This part holds a robot's low lidar head down in the slot at its front.

Datum in mm: the middle plane, y forward from the drive axle, z above the floor.

- Above: an aluminium top plate, underside at z 294, with 4.5 holes at (±20, 308). Its screws go in from on top.
- The lidar: 0.19 kg, 68 square, its base at z 196 and its centre at y 342. Four M4 threads lie on a 50 × 50 square and are reached from above.
- The slot's roof sheet, underside also at z 196, has a notch 74 wide that is open to the rear, from about y 293 forward to y 379. This part has to fill it.
- The scan plane should not tilt by more than 0.2° under the lidar's weight.
- Jolts from 5 mm sills; dry.
- 300 a year.

The lidar has to hang 98 below the top plate, with room above its base for a screwdriver. A C that opens to the front gives both. It is one strip of 3.04 mm 5052, 72 wide, laser cut, folded twice and powder coated.

The upright is at y 286, behind the lidar. The foot runs forward from it to y 378, with its underside at z 196, level with the roof. At 72 wide it fills the notch with 1 mm to spare on each side. Four 4.5 holes in it take the lidar's screws.

The lidar's 1.9 N acts 56 ahead of the upright. Over a height of 98 that turns the upright by 106 × 98/(70,000 × 169) = 0.0009 rad, or 0.05°.

The top flange is 34 deep and has two holes for M4 clinch nuts, as the screws come from above and nobody can reach a loose nut.

CAD program (build123d, mm):

```python
"""Lidar hanger. Hangs the low lidar from the top plate; its foot closes the notch in the ceiling.
Origin on the middle plane, at the lidar's centre (y 342) and the foot's underside (z 196)."""

from math import atan2, cos, sin
from build123d import *

SHEET = 3.04
CLEAR = {3: 3.4, 4: 4.5, 5: 5.5, 6: 6.6, 8: 9}
CLINCH = {3: (4.2, 6.3, 1.5), 4: (5.4, 7.9, 2), 5: (6.4, 8.7, 2), 6: (8.7, 11, 4)}  # self-clinching nuts: shank, body, height
SIDES = (-1, 1)
RIGHT = (1, 0, 0)
FORE = (0, 1, 0)
UP = (0, 0, 1)
SLOT = 196
TOP = 294
LOW_LIDAR_Y, LOW_LIDAR_SCREWS, HANGER, HANGER_SCREWS = 342, 50, (72, 286, 378), (20, 308)


def at_x(x, y=0, z=0):
    """A workplane that faces right; its sketch coordinates are y and z."""
    return Plane((x, y, z), FORE, RIGHT)


def at_z(z, x=0, y=0):
    return Plane((x, y, z), RIGHT, UP)


def grid(w, h, u=0, v=0):
    return [(u + a * w / 2, v + b * h / 2) for a in SIDES for b in SIDES]


def pair(u, v=0):
    return [(s * u, v) for s in SIDES]


def beside(path, by):
    """The polyline that runs to the left of path, by that much."""
    ways = [atan2(b[1] - a[1], b[0] - a[0]) for a, b in zip(path, path[1:])]
    points = []
    for p, a, b in zip(path, ways[:1] + ways, ways + ways[-1:]):
        k = by / (1 + cos(b - a))
        points.append((p[0] - k * (sin(a) + sin(b)), p[1] + k * (cos(a) + cos(b))))
    return points


def outline(points, plane=Plane.XY):
    """A sketch through corners (u, v), or (u, v, radius) where they are round."""
    with BuildSketch(plane) as s:
        Polygon(*[p[:2] for p in points], align=None)
        for u, v, *radius in points:
            if radius:
                fillet(s.vertices().sort_by_distance((u, v, 0))[0], radius[0])
    return s.sketch


def folded(path, t, plane=Plane.XY, r=None):
    """The section of a bent sheet: path is one face, and the metal lies to its left."""
    r, near, far = r or t, list(path), beside(path, t)
    for i, (a, b, c) in enumerate(zip(path, path[1:], path[2:]), 1):
        left = (b[0] - a[0]) * (c[1] - b[1]) > (b[1] - a[1]) * (c[0] - b[0])
        near[i], far[i] = (*near[i], r + t * left), (*far[i], r + t * (not left))
    return outline(near + far[::-1], plane)


def discs(d, plane=Plane.XY, spots=((0, 0),)):
    with BuildSketch(plane) as s:
        with Locations(*spots):
            Circle(d / 2)
    return s.sketch


def cut(sketch, depth):
    """Sinks a sketch into the piece, against its plane's normal."""
    extrude(sketch, -depth, mode=Mode.SUBTRACT)


def holes(plane, spots, d, depth):
    cut(discs(d, plane, spots), depth)


width, aft, fore = HANGER
with BuildPart() as p:
    extrude(folded([(HANGER_SCREWS[1] + 12, TOP - SLOT), (aft, TOP - SLOT), (aft, 0), (fore, 0)], SHEET, at_x(0, -LOW_LIDAR_Y)), width / 2, both=True)
    holes(at_z(TOP - SLOT, y=-LOW_LIDAR_Y), pair(*HANGER_SCREWS), CLINCH[4][0], SHEET)
    holes(at_z(SHEET), grid(LOW_LIDAR_SCREWS, LOW_LIDAR_SCREWS), CLEAR[4], SHEET)

result = p.part
```
